The back of a folded steel niche carries the bearing plate of a switch handle, and the thin sheet needs stiffening there. Design the stiffener for one handle.

- The niche is 1.9 mm steel. Its side folds are 415 mm apart over their outer faces, and the back is flat for 407 mm between the bends.
- The plate's edge bears on the inside of the back, along an upright line 78 mm from one fold.
- A hand force of 250 N at 263 mm acts through a 50.7 mm crank. If the switch jams, the crank stands 39° from square to its rod, which puts 1.7 kN on the back, pushing or pulling.
- The stiffener goes on the outside of the back and carries this force to the two folds.
- A slot 110 mm high for the drive rod, close to the plate, must stay open.
- Indoors in an unheated kiosk, painted with the niche.
- Needed: 300 a year.

The thrust must cross 415 mm of thin sheet to reach the folds, so the rib is a beam loaded near one end. The moment is 1.7 kN x 78 x 337 / 415 = 108 N m.

A rectangular S235 tube, 38.1 x 19.05 x 1.5 mm, has a section modulus of about 980 mm³ across its thin side. That gives about 110 MPa with the whole thrust on one rib, well under the 235 MPa yield. The closed section works the same for push and pull.

The tube lies with its 38 mm side on the sheet, which leaves two long edges to weld. At 405 mm it fills the flat between the bends, so its ends sit 5 mm from the folds' outer faces and never ride up on a radius. It needs two saw cuts and no holes.

CAD program (OpenSCAD, mm):

```openscad
// Screen rib. One lies behind each handle, and takes the thrust of its rod from the drive plate to the screen's folds.

$fn = 96;

INCH = 25.4;
TUBE = 1.5 * INCH;
TUBE_WALL = 2;
RIB_W = 1.5 * INCH;
RIB_T = 0.75 * INCH;
RIB_WALL = 1.5;
SCREEN_RIB_L = 405;

module rectangle_rounded(width, height, radius) {
    offset(r = radius)
        square([width - 2 * radius, height - 2 * radius], center = true);
}

module box_tube(width = TUBE, height = TUBE, wall = TUBE_WALL) {
    difference() {
        rectangle_rounded(width, height, 2 * wall);
        rectangle_rounded(width - 2 * wall, height - 2 * wall, wall);
    }
}

rotate([90, 0, 90])
    linear_extrude(height = SCREEN_RIB_L, center = true)
        box_tube(RIB_T, RIB_W, RIB_WALL);
```
